The elbow of a 5 kg robot arm hangs in a fork 106 mm wide and carries the forearm's roll drive. Levels count from the middle plane along the elbow axis, or forward from that axis.
- Far side: reducer ring 85 mm across, at 23 to 30, twelve M3 on 75; bearing 70x90x10 at 34; seal 100 mm across at 44 to 51. A 10x26x8 bearing on the input shaft, at 17.5, must float axially and enter before the gear teeth meet.
- Near side: bearing 65x90x13 at 31, the same seal, and a way in for cables.
- The roll axis runs forward, 40 mm above. Bearing 40x52x7 at 47; reducer 80 mm across at 56, twelve M3 on 74. The roll shaft, 30 mm across, runs back from there and out at the rear.
- A roll motor, 40 mm square and 103 long, lies 19.3 mm below the elbow axis and 6.5 mm toward the near side, from 56 behind the axis to 47 ahead. Its terminal block stands out 13 mm on the far side, over the rearmost 8 mm. Its bolted carrier plate closes the rear at −56.
- Peak torque 110 N m at the elbow, 34 in roll. 1,200 needed yearly.

Two crossing axes, a motor and a cable way have to share one stiff box. I cast it in A356 in a gravity die with two sand cores, and bore it from three sides.

The hub is 102 mm wide, which leaves 2 mm to each cheek of the fork. The main bearing seats are bored 0.05% under size; the casting is warmed to take the rings, and the grip removes their play.

A cast pod closes off the elbow reducer from the cable room. From its floor a 36 mm boss rises into the reducer and holds the floating bearing, with 0.02 mm of play and 0.5 mm of end room. The bearing finds this boss first and guides the shaft in. The reducer ring's twelve M3 threads run right through the pod's floor. Their screws, 14 mm long and set in thread lock, fill them and keep the grease in; 16 mm screws would reach the roll shaft.

The chin takes the motor lengthwise. The rear is open, so the motor goes in from behind; the milled rear face has M4 threads and two slip holes for the carrier's dowels. A pad on top gives two M8 threads over 9 mm of depth, for lifting eyes.

CAD program (build123d, mm):

```python
"""Elbow casing."""

from collections import namedtuple
from math import acos, atan2, cos, hypot, pi, radians, sin, tan
from build123d import *

ELBOW_OFFSET = 40
WORLD = Location()
ROLL_LINE = Pos(0, 0, ELBOW_OFFSET)
FAR = Rot(-90, 0, 0)
NEAR = Rot(90, 0, 0)
AHEAD = Location(Plane.YZ)
BEHIND = Rot(0, 0, 180) * AHEAD


def up(z):
    return Pos(0, 0, z)


def oblong(u0, u1, v0, v1, r):
    """The chain of a rectangle with round corners."""
    return [(u0 + r, v0 + r, r), (u1 - r, v0 + r, r), (u1 - r, v1 - r, r), (u0 + r, v1 - r, r)]


def centred(width, height, r, u=0, v=0):
    return oblong(u - width / 2, u + width / 2, v - height / 2, v + height / 2, r)


def corners(width, height, u=0, v=0):
    return [(u + i * width / 2, v + j * height / 2) for i, j in ((-1, -1), (1, -1), (1, 1), (-1, 1))]


def polar(d, angles):
    return [(d / 2 * cos(radians(a)), d / 2 * sin(radians(a))) for a in angles]


def ring(d, count, start=0.0):
    return polar(d, [start + 360 * k / count for k in range(count)])


def spots(at, z, points):
    """Places on one level of a frame."""
    return [at * Pos(u, v, z) for u, v in points]


def normal(a, b):
    """The outward direction of the tangent from one circle of a chain to the next."""
    return atan2(b[1] - a[1], b[0] - a[0]) - acos((a[2] - b[2]) / hypot(b[0] - a[0], b[1] - a[1]))


def tight(d):
    """The seat of a main bearing."""
    return round(d * (1 - WARM_PRESS), 3)


Holes = namedtuple("Holes", "kind d depth places")
Seat = namedtuple("Seat", "at steps")  # a stepped bore that opens toward z
Hat = namedtuple("Hat", "d outer race ring_d length cup_d outer_bolts ring_bolts screw")
Pins = namedtuple("Pins", "d length points")  # hardened dowels, flush with the inside of a flexspline's boss
Cup = namedtuple("Cup", "ring ring_bolts ring_screw cup_d boss boss_bolts boss_screw hole wave pins grease_holes", defaults=(None, ()))
LEAD_IN = 0.4
RING_PRESS = 0.015  # a seat is bored this much under size, as M7, where the bearing's outer ring has a shoulder on one side only
WARM_PRESS = 0.0005
SLIDE_FIT = 0.02
PITCH = {3: 0.5, 4: 0.7, 5: 0.8, 6: 1, 8: 1.25, 10: 1.5, 12: 1}
SINK = {3: 6, 4: 8, 5: 9.5, 6: 11, 8: 21, 10: 21, 12: 21}
BEARINGS = {"6000": (10, 26, 8), "6803": (17, 26, 5), "6903": (17, 30, 7), "6806": (30, 42, 7), "6808": (40, 52, 7),
            "6809": (45, 58, 7), "6810": (50, 65, 7), "6811": (55, 72, 9), "6814": (70, 90, 10), "6913": (65, 90, 13),
            "6916": (80, 110, 16), "CRB40": (40, 51, 8)}
DOWEL_SLIP = 4.02
PLUG_FACE = 11
PLUG_THREAD = 7.5
GREASE_WAY = 2.5


def grease_port(at, depth, rise=2, d=GREASE_WAY, kind="blind"):
    """A spot face, a plug's thread, and the way on from it."""
    return [Holes("sunk", PLUG_FACE, rise, [at * up(rise)]), Holes("tapped", 5, PLUG_THREAD, [at]), Holes(kind, d, depth, [at])]


DRAFT = 1.5
CAST_BLEND = 3
HUB_HALF = 51
CASING_REAR, CASING_FRONT, CASING_HALF, CASING_EDGE, CASING_HUB_R = -56, 60, 46, 10, 55.5
CASING_SIDE = [(-75, -36, 15), (36, -33, 18), (71, -20, -14), (80, 8, 13), (80, 75, 13), (-36, 66, 22), (-75, 56, 15)]
CASING_PADS, CASING_PAD_HALF = [centred(width, 14, 4, x, 84) for width, x in ((16, -32), (24, 20))], 36
CHIN_RIB, CHIN_RIB_HALF = oblong(48, 59.5, -24, -18, 2.5), 32
PIN_CIRCLE = 34.6
U_GEAR = Cup((85, 23, 30), ring(75, 12), 3, 63, (40, 37, 40), ring(30, 9), 5, 20, [(61.6, 29, 31), (18, 31, 38.5)],
             Pins(3, 12, ring(PIN_CIRCLE, 3, 20)), ring(PIN_CIRCLE, 3, 180))
SEAL_Y = 44
U_BEARING_Y = 34
BEARING_Y = 31
U_INNER_BEARING = 17.5
FLOAT_ROOM = 0.5


def floating_seat(level, mouth):
    return BEARINGS["6000"][1] + SLIDE_FIT, level - FLOAT_ROOM, mouth


CABLE_SIDE_SEAT = [(82, 28, BEARING_Y), (tight(90), BEARING_Y, SEAL_Y), (100, SEAL_Y, HUB_HALF)]
R_UNIT, R_UNIT_X = Hat(80, 22, 63, 60, 28.5, 43.4, ring(74, 12, 15), ring(54, 16, 11.25), 3), 56
R_FRONT_BEARING = 47
CASING_ROOM = [(-45.5, -40.5, 4.5), (39, -34.5, 10), (44.5, -3, 4.5), (45, 5, -3), (32, 72, 10), (-32, 66, 15), (-40, 50, 8)]
CASING_ROOM_HALF = 28.5
CASING_LOFT, CASING_LOFT_HALF = oblong(-40, 40, 56, 80, 9), 40
POD_Y = 16
POD = [(17, POD_Y - 1), (20, POD_Y), (41.5, POD_Y), (46.5, 21), (46.5, HUB_HALF)]  # round the elbow reducer: radius, level
CASING_WINDOW, CASING_ARCH = oblong(-31, 30, -43, 62, 7), oblong(-31, 30, 32, 62, 7)  # seen from behind, as are the next
HOUSING_SCREWS = corners(74, 88, 0, 9)
HOUSING_DOWELS = [(-37.5, 25), (37.5, 25)]
U_BOSS = (36, 22, 28.2)
U_BOSS_SEAT = Seat(FAR, [floating_seat(U_INNER_BEARING, U_BOSS[2])])
CASING_SEATS = [Seat(FAR, [(64, U_BOSS[1], U_GEAR.ring[1]), U_GEAR.ring,
                           (86, U_GEAR.ring[2], U_BEARING_Y), (tight(90), U_BEARING_Y, SEAL_Y), CABLE_SIDE_SEAT[-1]]),
                Seat(NEAR, CABLE_SIDE_SEAT),
                Seat(ROLL_LINE * AHEAD, [(47, 40, R_FRONT_BEARING), (52 - RING_PRESS, R_FRONT_BEARING, 55), (62, 55, R_UNIT_X), (R_UNIT.d, R_UNIT_X, CASING_FRONT)])]
CASING_PLUGS = spots(AHEAD, CASING_FRONT, [(-35.5, 76.5), (35.5, 76.5)])  # they keep two threads for the user's fittings clean
LIFT_THREADS = spots(WORLD, 89, [(20, -24), (20, 24)])  # for two M8 eyebolts; set screws close them once the robot is bolted down
R_INLET = Pos(50, 0, 87)
CASING_HOLES = [Holes("tapped through", 3, U_GEAR.ring[1] - POD_Y, spots(FAR, U_GEAR.ring[1], U_GEAR.ring_bolts)),
                Holes("sunk", SINK[8], 2, [p * up(2) for p in LIFT_THREADS]),
                Holes("tapped through", 8, 11, LIFT_THREADS),
                *grease_port(R_INLET, 18), Holes("blind", GREASE_WAY, 7.5, spots(ROLL_LINE * AHEAD, 55, [(0, 29)])),
                Holes("tapped", 3, 9, spots(ROLL_LINE * AHEAD, R_UNIT_X, R_UNIT.outer_bolts)),
                Holes("tapped", 5, 7, CASING_PLUGS),
                Holes("tapped", 4, 7.5, spots(BEHIND, -CASING_REAR, HOUSING_SCREWS)),
                Holes("reamed", DOWEL_SLIP, 4, spots(BEHIND, -CASING_REAR, HOUSING_DOWELS))]


def outline(chain, inset=0.0):
    """The face inside a chain."""
    discs = [(u, v, r - inset) for u, v, r in chain]
    if len(discs) == 1:
        return Pos(*discs[0][:2]) * Face(Wire.make_circle(discs[0][2]))
    normals = [normal(a, b) for a, b in zip(discs, discs[1:] + discs[:1])]

    def rim(k, angle):
        u, v, r = discs[k % len(discs)]
        return u + r * cos(angle), v + r * sin(angle)

    edges = []
    for k, leave in enumerate(normals):
        arrive = normals[k - 1]
        swept = (leave - arrive) % (2 * pi) - (2 * pi if discs[k][2] < 0 else 0)
        edges.append(Edge.make_three_point_arc(rim(k, arrive), rim(k, arrive + swept / 2), rim(k, leave)))
        edges.append(Edge.make_line(rim(k, leave), rim(k + 1, leave)))
    return Face(Wire(edges))


def side(y):
    """A link's side view at y."""
    return Plane.XZ.offset(-y)


def half_section(points):
    """A face through (radius, level) points, to revolve about z."""
    return Face(Wire.make_polygon([(r, 0, z) for r, z in points]))


def closed(rows):
    """The half section of a solid whose flank runs through rows."""
    return half_section([(0, rows[0][1]), *rows, (0, rows[-1][1])])


def lead_ins(steps):
    """The steps of a seat that have room for a chamfer at their mouth."""
    return [step for step, wider in zip(steps, [*steps[1:], None]) if not wider or (wider[0] - step[0]) / 2 + min(step[2] - step[1], 5) > 6]


def rod(d, z0, z1, at=WORLD, mode=Mode.ADD):
    extrude(at * up(z0) * Face(Wire.make_circle(d / 2)), z1 - z0, mode=mode)


def prism(chain, z0, z1, at=WORLD, inset=0.0, taper=0.0, mode=Mode.ADD):
    extrude(at * up(z0) * outline(chain, inset), z1 - z0, taper=taper, mode=mode)


def sink(d, depth, places):
    with Locations(*places):
        Cylinder(d / 2, depth, align=(Align.CENTER, Align.CENTER, Align.MAX), mode=Mode.SUBTRACT)


def pilot_hole(holes):
    """Diameter and depth of the drilling that goes before a tap or reamer."""
    if holes.kind.startswith("tapped"):
        return holes.d - PITCH[holes.d], holes.depth + 3 * PITCH[holes.d]
    return round(holes.d - 0.2, 1), holes.depth + 1


def drill(*patterns):
    for holes in patterns:
        sink(holes.d, holes.depth, holes.places)
        if holes.kind in ("tapped", "reamed"):
            sink(*pilot_hole(holes), holes.places)


def bore(*seats):
    for at, steps in seats:
        rows = []
        for d, z0, z1 in steps:
            mouth = [(d / 2, z1 - LEAD_IN), (d / 2 + LEAD_IN, z1)] if (d, z0, z1) in lead_ins(steps) else [(d / 2, z1)]
            rows += [(d / 2, z0), *mouth]
        revolve(at * closed(rows), Axis(at), mode=Mode.SUBTRACT)


def slab(chain, half, edge=0.0, inset=0.0):
    """A side outline drawn out to both sides of the parting, with draft and rounded edges."""
    with BuildPart() as body:
        extrude(side(0) * outline(chain, inset), half, taper=DRAFT)
        if edge:
            fillet(body.faces().sort_by(Axis.Y)[0].edges(), edge)
        mirror(about=Plane.XZ)
    return body.part


def barrel(radius, half, edge):
    """A hub about y, drafted from the parting."""
    end = radius - half * tan(radians(DRAFT))
    with BuildPart() as hub:
        revolve(FAR * closed([(end, -half), (radius, 0), (end, half)]), Axis.Y)
        fillet([e for e in hub.edges().filter_by(GeomType.CIRCLE) if abs(e.arc_center.Y) > 1], edge)
    return hub.part


def blend(builder, solid, radius):
    """Adds a solid, with a fillet where it meets what is there."""
    add(solid)
    fillet(builder.edges(Select.NEW), radius)


def casing_skin(stock=0.0):
    with BuildPart() as skin:
        add(slab(CASING_SIDE, CASING_HALF, CASING_EDGE))
        split(bisect_by=Plane.YZ.offset(CASING_REAR - stock))
        split(bisect_by=Plane.YZ.offset(CASING_FRONT + stock), keep=Keep.BOTTOM)
        add(barrel(CASING_HUB_R, HUB_HALF, 1))
        for pad in CASING_PADS:
            blend(skin, slab(pad, CASING_PAD_HALF, 2), CAST_BLEND / 2)
        blend(skin, slab(CHIN_RIB, CHIN_RIB_HALF, 1), 1)
    return skin.part


def casing_room():
    with BuildPart() as room:
        add(slab(CASING_ROOM, CASING_ROOM_HALF, 3))
        add(slab(CASING_LOFT, CASING_LOFT_HALF, 5))
        revolve(FAR * closed(POD), Axis.Y, mode=Mode.SUBTRACT)
        for window, depth in ((CASING_WINDOW, 9), (CASING_ARCH, 18)):
            prism(window, -CASING_REAR - depth, -CASING_REAR, BEHIND)
    return room.part


with BuildPart() as casing:
    add(casing_skin())
    add(casing_room(), mode=Mode.SUBTRACT)
    bore(*CASING_SEATS)
    rod(*U_BOSS, FAR)
    bore(U_BOSS_SEAT)
    drill(*CASING_HOLES)

result = casing.part
```
